Our telescopic boom's outer tube is 100 mm wide with a 6 mm wall. At full reach the inner tube's tail pad pushes up against the top wall with 50 kN, and I want that wall reinforced from outside.

Distances run back from the tube's mouth, and sideways from its middle. At full reach the pad lies from 179 to 239 mm, bearing on a 48 mm wide flat. Side plates stand against the tube's flanks from 2 to 107 mm, and rise 12 mm above its top. This part should join them over the top, so that the mouth is closed all round.

Two M8 screws go down through the wall at 74 mm, 19 mm either side. Two grease ways come up at 209 mm, 34 mm either side, and need M6 nipples. A cylinder runs 25 mm above the tube. The top is free for 400 mm. 40 machines a year.

First, the bare wall. Take a strip as long as the pad, clamped at the tube's corners: 50 kN over 60 mm is 833 N/mm, and on an 88 mm span, loaded over the middle 48 mm, that bends a 6 mm wall with about 1,400 MPa at its corners. The neighbouring wall helps, but not by enough.

A 12 mm plate is eight times as stiff as the wall, so it takes most of the bending. It also leaves 13 mm under the cylinder. S355 matches the tube and welds to it.

The same plate does both jobs. It starts 2 mm behind the mouth, where it ties the side plates together, and runs on to 305 mm, 66 mm past the pad, so the stiff part does not end at the load. It is 100 mm wide, like the tube.

The screw holes are 9 mm, plain. The grease holes are tapped M6. Laser-cut, tapped, welded on and powder coated with the boom.

The part in CadQuery (millimetres):

```python
"""Upper mouth strap. Runs on over the place where the tail's pad bears at full reach. x runs back, with the tube's mouth at -1045; z = 0 is the middle of the plate"""

import cadquery as cq

CLEAR = {3: 3.2, 4: 4.5, 5: 5.5, 6: 6.6, 8: 9, 10: 11, 12: 13.5}
STROKE = 1000
OUTER = (100, 150, 6)  # width, height, wall
OUTER_FROM = -1045
INNER_TO = 194
COLLAR_X, COLLAR_T, TOP_STRAP_END = (OUTER_FROM + 2, OUTER_FROM + 107), 12, -740
PAD_L = 60
TAIL_PAD_X = INNER_TO - PAD_L / 2
PAD_SCREWS = [(44, y) for y in (-19, 19)]
TAIL_NIPPLES = [(TAIL_PAD_X - STROKE, y) for y in (-34, 34)]
MOUTH_X = OUTER_FROM + PAD_L / 2

result = (
    cq.Workplane("XY")
    .box(TOP_STRAP_END - COLLAR_X[0], OUTER[0], COLLAR_T, centered=(False, True, True))
    .translate((COLLAR_X[0], 0, 0))
    .faces(">Z")
    .workplane(origin=(0, 0, 0))
    .pushPoints([(MOUTH_X + x, y) for x, y in PAD_SCREWS])
    .hole(CLEAR[8])
    .pushPoints(TAIL_NIPPLES)
    .hole(6)
)
```
